Two of these, one behind the other, form the pressure tubes of a 10 bar air cylinder. The same part must fit both places; 100 a year.

Datum: the axis, seen from behind. Length between joint faces is 122 mm; the caps are 75.5 mm square. A 63 mm piston runs inside. It enters from the front, and its fitted seal is 64.3 mm wide. A 4 mm long spigot with an O-ring enters each end; the rear one is 62.94 mm wide, the front one is cut to suit your seat.

Four 8 mm ties run through on a 56.5 mm square. At either end, 11.3 mm sleeves round them may reach 17.3 mm in. Return air passes from end to end near the upper left corner, sealed at each joint by a 6 x 1 O-ring against a flat cap. A 3 mm pin at 20 right, 33.5 up keys each joint and stands out 3 mm. T-slot switches must fit along the sides and underside.

Cylinder profile tube is sold by the metre with the switch slots and four corner holes in it. At 100 pieces a year I saw it to length rather than pay for a die, then face it, fine-bore it to 63 mm, machine the ends and anodise it.

The front seat is 64.5 mm wide, just over the seal's 64.3, and a 16 degree cone 2.6 mm long leads the seal on into the bore. The rear end keeps the plain bore.

The corner holes are opened to 11.7 mm, 19 mm deep, at both ends, so either end takes sleeves. That leaves a wall of 1.85 mm beside the front seat: 1 MPa × 32.25 / 1.85 = 17 MPa.

The return air has a 4.5 mm channel 18.3 mm left and 32.7 mm up, about midway between bore and top face. Its O-ring grooves are 0.75 mm deep, a 25% squeeze. The pins press 5 mm deep into reamed holes.

The part in CadQuery (millimetres):

```python
"""Barrel. Cylinder profile tube as sold by the metre, with four like corner holes; a supplier's section differs a little from this outline"""

import math
import cadquery as cq

DRILL_POINT = 140
BORE = 63
BARREL_SQUARE = 75.1
FLANK_DROP = 2  # the sides curve in by this toward top and bottom
FLANK_HEIGHT = 12
CORNER_R = 0.8
SLOT_AT = 15
SLOT_DEPTH = 5
SLOT_MOUTH, SLOT_ROOM, SLOT_LIP = 5.2, 6.4, 1.2  # T-slot for cylinder switches
TIE_SQUARE = 56.5  # ISO 21287
CAP_T = 15
BARREL_L = 122
SPIGOT_EDGE = 0.3
SPIGOT_SEAT = {1: 64.5, -1: BORE}  # for a spigot that points rearward, and forward
SEAT_L, CONE_L = 3.8, 2.6
RING_LEAD = (1, 0.4)  # length and depth of the chamfer that leads a spigot's O-ring in
CORNERS = [(sx * TIE_SQUARE / 2, sy * TIE_SQUARE / 2) for sx, sy in ((-1, 1), (1, 1), (1, -1), (-1, -1))]
SLEEVE_L = 32
SLEEVE_HOLE = 11.7
SLEEVE_ROOM = SLEEVE_L - CAP_T + 2  # depth of its hole in the barrel
PROFILE_HOLE = 9.5
PIN_AT = (20, 33.5)
PIN_D = 3
PIN_REAM = 5
PIN_DRILL = 7
RETURN_D, RETURN_AT = 4.5, (-18.3, 32.7)  # the return air's own channel; its axis is 4.7 or more from the top face, the bore's mouth and the nearest tie's hole
CORNER_GROOVE_OD = 8
CORNER_GROOVE_ID = 5.4
CORNER_GROOVE_DEPTH = 0.75
DOWEL_TIGHT = 0.03


def tan(degrees):
    return math.tan(math.radians(degrees))


def mirrored(half):
    """A closed outline from its half on +x."""
    return [*half, *[(-x, y) for x, y in reversed(half)]]


def drilled(d, depth, thread, mouth):
    """What a drill takes out, from z = 0 down, with its point. thread: (d, depth), or a reamed length; mouth: a 90 degree countersink."""
    top = thread[0]
    points = [(0, 1), (mouth / 2, 1), (mouth / 2, 0), (top / 2, -(mouth - top) / 2)]
    points += [(top / 2, -thread[1]), (d / 2, -thread[1])]
    points += [(d / 2, -depth), (0, -depth - d / 2 / tan(DRILL_POINT / 2))]
    return cq.Workplane("XZ").polyline(points).close().revolve(360, (0, 0), (0, 1))


# the extruded section: a flat top, curved flanks, and two switch slots in each side and in the bottom
h = BARREL_SQUARE / 2
flank_r = (FLANK_HEIGHT**2 + FLANK_DROP**2) / (2 * FLANK_DROP)
lean = math.asin(FLANK_HEIGHT / flank_r)
knee = h - FLANK_HEIGHT + flank_r * math.tan(lean / 2)
straight = 1  # the flank leaves its arc this far short of the corner

barrel = (
    cq.Workplane("XY")
    .polyline(mirrored([(h - FLANK_DROP, -h), (h, -knee), (h, knee), (h - FLANK_DROP, h)]))
    .close()
    .extrude(BARREL_L)
)
barrel = barrel.edges("|Z").filter(lambda e: abs(e.Center().y) > h - 0.01).fillet(CORNER_R)
barrel = (
    barrel.edges("|Z")
    .filter(lambda e: abs(e.Center().x) > h - 0.01)
    .fillet(flank_r - straight / math.tan(lean / 2))
)

slots = (
    cq.Workplane("XY")
    .pushPoints([(-SLOT_AT, -h), (SLOT_AT, -h)])
    .rect(SLOT_MOUTH, 2 * SLOT_DEPTH)
    .extrude(BARREL_L)
    .pushPoints([(x, -h + (SLOT_LIP + SLOT_DEPTH) / 2) for x in (-SLOT_AT, SLOT_AT)])
    .rect(SLOT_ROOM, SLOT_DEPTH - SLOT_LIP)
    .extrude(BARREL_L)
)
for turn in (-90, 0, 90):
    barrel = barrel.cut(slots.rotate((0, 0, 0), (0, 0, 1), turn))

BORE_FRONT = [(SPIGOT_SEAT[1] / 2 + RING_LEAD[1], 0), (SPIGOT_SEAT[1] / 2, RING_LEAD[0]), (SPIGOT_SEAT[1] / 2, SEAT_L), (BORE / 2, SEAT_L + CONE_L)]
BORE_REAR = [(BORE / 2, BARREL_L - RING_LEAD[0]), (BORE / 2 + RING_LEAD[1], BARREL_L)]
barrel = barrel.cut(
    cq.Workplane("XZ")
    .polyline([(0, 0), *BORE_FRONT, *BORE_REAR, (0, BARREL_L)])
    .close()
    .revolve(360, (0, 0), (0, 1))
)

barrel = (
    barrel.copyWorkplane(cq.Workplane("XY", origin=(0, 0, BARREL_L)))
    .pushPoints(CORNERS)
    .hole(PROFILE_HOLE)
    .pushPoints([RETURN_AT])
    .hole(RETURN_D)
)

pin_hole = drilled(PIN_D - 0.2, PIN_DRILL, (PIN_D - DOWEL_TIGHT, PIN_REAM), PIN_D + 2 * SPIGOT_EDGE)
for end, out in ((0, -1), (BARREL_L, 1)):
    # local y points along out * y
    face = cq.Plane(origin=(0, 0, end), xDir=(1, 0, 0), normal=(0, 0, out))
    barrel = (
        barrel.copyWorkplane(cq.Workplane(face))
        .pushPoints(CORNERS)
        .cskHole(SLEEVE_HOLE, SLEEVE_HOLE + 2 * SPIGOT_EDGE, 90, SLEEVE_ROOM)
        .pushPoints([(RETURN_AT[0], out * RETURN_AT[1])])
        .circle(CORNER_GROOVE_OD / 2)
        .circle(CORNER_GROOVE_ID / 2)
        .cutBlind(-CORNER_GROOVE_DEPTH)
    )
    pin_place = face.location * cq.Location((PIN_AT[0], out * PIN_AT[1], 0))
    barrel = barrel.cut(cq.Workplane(obj=pin_hole.val().moved(pin_place)))

result = barrel
```
